A vacuum chamber's door swings up on a horizontal shaft. Two arms join it to that shaft. When it closes, the door must find its own angle and lie flat on its seal.

From the shaft's axis, door shut:

- Shaft Ø8, with a Ø3 cross hole pointing at the door.
- The door's outer face is 8 mm away, towards the chamber.
- On each arm's centreline the door has two M4 threads, 25 and 47 mm below the axis.
- The door needs about 1 mm of float against the arm, without rattling.
- On one side a bearing flange runs 8.2 mm from the centreline.
- Torque 2.2 N m in use, 4.7 N m if the door jams at full air pressure; assume that one arm takes all of it.
- Room air, beside a warm chamber.

Needed: 48 a year, two per machine.

A rigid joint would force the door's angle on the seal, so this arm holds the door at one point and lets it rock. An M5 set screw, 36 mm below the shaft and midway between the door's threads, bears on the door. Two shoulder screws with springs draw the door against it. The arm's face stays 1 mm off, which is the float.

The arm is a 14 × 16 mm bar of 6061 aluminium, 63 mm long, milled from plate and anodised. Each spring sits in a 10 mm pocket, 10 mm deep. That leaves a 4 mm web under the spring and 3 mm of wall at each side.

The weakest section is at the shaft, where the 8 mm bore and the 3 mm pin hole cross: 4700 × 7/2420 = 14 MPa, far below what the alloy bears. At 16 mm wide the arm clears the bearing flange by 0.2 mm.

The part in build123d (millimetres):

```python
"""Door arm."""

from collections import namedtuple
from functools import cache
from build123d import *

UP = (0, 0, 1)
BACK = (0, 1, 0)
LEFT = (-1, 0, 0)
RIGHT = (1, 0, 0)
CAP = "ISO4762"
GRUB = "ISO4026"
CLEARANCE = {2.5: 2.9, 3: 3.4, 4: 4.5, 5: 5.5, 6: 6.6, 8: 9}
TRANSFER_Z = 1024
CHAMBER_Z = 975
SLIT_Z = TRANSFER_Z - CHAMBER_Z
DOOR_ARM_T = 14
DOOR_ARM_W = 16
DOOR_ARM_L = 55
HINGE_Z = 85
DOOR_FLOAT = 1
DOOR_SCREW_SPAN = 22
DOOR_SHOULDER = (5, 12)
DOOR_SPRING_D = 8
DOOR_SPRING_L = 7
CUT = Mode.SUBTRACT
Screws = namedtuple("Screws", "head d length places")


def facing(point, way=UP):
    return Plane(origin=point, z_dir=way).location


def grid(dx, dy, x=0, y=0):
    return sorted({(x + i * dx / 2, y + j * dy / 2) for i in (-1, 1) for j in (-1, 1)})


def within(frames, places):
    return [frame * place for frame in frames for place in places]


def prism(corners, start, end, mode=Mode.ADD, plane=Plane.XY):
    """An extruded outline; a third number rounds that corner."""
    with BuildSketch(plane.offset(start)) as outline:
        Polygon(*[c[:2] for c in corners], align=None)
        for u, v, r in [c for c in corners if len(c) == 3]:
            fillet(outline.vertices().sort_by_distance((u, v, 0))[0], r)
    extrude(outline.sketch, end - start, dir=plane.z_dir, mode=mode)


def boss(d, z0, z1, at=((0, 0),), mode=Mode.ADD):
    """Round bosses from z0 to z1, at points of the XY plane or along the z of places."""
    with Locations(*[(p if isinstance(p, Location) else Pos(*p)) * Pos(0, 0, (z0 + z1) / 2) for p in at]):
        Cylinder(d / 2, z1 - z0, mode=mode)


def bore(d, z0, z1, at=((0, 0),)):
    boss(d, z0, z1, at, CUT)


DOOR_BACK = DOOR_ARM_T / 2 + DOOR_FLOAT
DOOR_SCREWS = Screws(CAP, 4, 6, [facing((DOOR_BACK, *spot), LEFT) for spot in grid(0, DOOR_SCREW_SPAN, 0, SLIT_Z - HINGE_Z)])
DOOR_JACK_SCREWS = Screws(GRUB, 5, 12, [facing((DOOR_BACK - 12, 0, SLIT_Z - HINGE_Z), LEFT)])
DOOR_SPRINGS = within(DOOR_SCREWS.places, [Pos(0, 0, DOOR_SHOULDER[1] - DOOR_SPRING_L)])
CROSS_PIN = facing((0, 0, 0), RIGHT)


@cache
def make_door_arm():
    half = DOOR_ARM_T / 2
    with BuildPart() as arm:
        prism([(-half, -DOOR_ARM_L), (half, -DOOR_ARM_L), (half, 8, 5), (-half, 8, 5)], -DOOR_ARM_W / 2, DOOR_ARM_W / 2, plane=Plane.XZ)
        bore(8, -DOOR_ARM_W, DOOR_ARM_W, [facing((0, 0, 0), BACK)])
        bore(3, -half, half, [CROSS_PIN])
        bore(CLEARANCE[DOOR_SHOULDER[0]], 0, DOOR_ARM_T, DOOR_SCREWS.places)
        bore(DOOR_SPRING_D + 2, 0, DOOR_ARM_T, DOOR_SPRINGS)
        bore(DOOR_JACK_SCREWS.d, -DOOR_ARM_T, DOOR_ARM_T, DOOR_JACK_SCREWS.places)
    return arm.part


result = make_door_arm()
```
